An elevon on a small foam aircraft is turned by a servo through a wire rod, and this lever joins the rod to the elevon's underside. The servo's arm is 9.5 mm long and swings 23.2° each way, for which the elevon must swing 22° each way about its hinge line. Behind the hinge, tape covers the first 6 mm; beyond it the lever has a flat seat 0.6 mm below the hinge line. The rod's end is a 1.2 mm wire that runs parallel to the hinge and turns in the lever. If the elevon jams, the stalled servo pushes or pulls with up to 9.4 N, the most at full swing. The aircraft has two, so 6,000 a year are needed.

The swings set the lever's length: 9.5 mm × sin 23.2° / sin 22° = 10 mm. The hole therefore lies 10 mm below the hinge line, and straight under it, so that up and down are alike. It is 1.3 mm across for the 1.2 mm wire.

Foam can't take a point load, so a foot 10 × 12 mm and 1.2 mm thick spreads it over the glue. It starts 7 mm behind the hinge, clear of the tape, and a blade 1.5 mm thick slants forward from it to the hole.

At a stall at full swing, the blade's section at the foot, 4.8 mm deep, sees 9.4 N × 9.5 mm / 5.8 mm³ = 15 MPa in bending, which ABS takes. The tool parts in the middle of the blade and opens along the hinge, so it forms the hole without a slide.

The model, in CadQuery:

```python
"""Horn. Origin on the hinge line, X forward."""

import cadquery as cq

DRAFT = 1
HORN_DROP = 10
HORN_THICK, HORN_FOOT, HORN_SEAT = 1.5, (7, 17, 12), -0.6  # foot: from and to behind the hinge, width
WIRE_HOLE = 1.3

near, far, width = HORN_FOOT
foot = (
    cq.Workplane("XZ")
    .polyline([(-near, HORN_SEAT), (-far, HORN_SEAT), (-far, HORN_SEAT - 1.2), (-near, HORN_SEAT - 1.2)])
    .close()
    .extrude(width / 2, both=True, taper=DRAFT / 2)
)
arm = (
    cq.Workplane("XZ")
    .polyline([(-near - 0.5, HORN_SEAT - 1), (1 - far, HORN_SEAT - 1), (-1.4, -HORN_DROP - 1.6), (1.4, -HORN_DROP + 1.6)])
    .close()
    .extrude(HORN_THICK / 2, both=True)
)
eye = cq.Workplane("XZ").moveTo(0, -HORN_DROP).circle(2.2).extrude(HORN_THICK / 2, both=True)
wire = cq.Workplane("XZ").moveTo(0, -HORN_DROP).circle(WIRE_HOLE / 2).extrude(HORN_THICK, both=True)

result = foot.union(arm).union(eye).cut(wire)
```
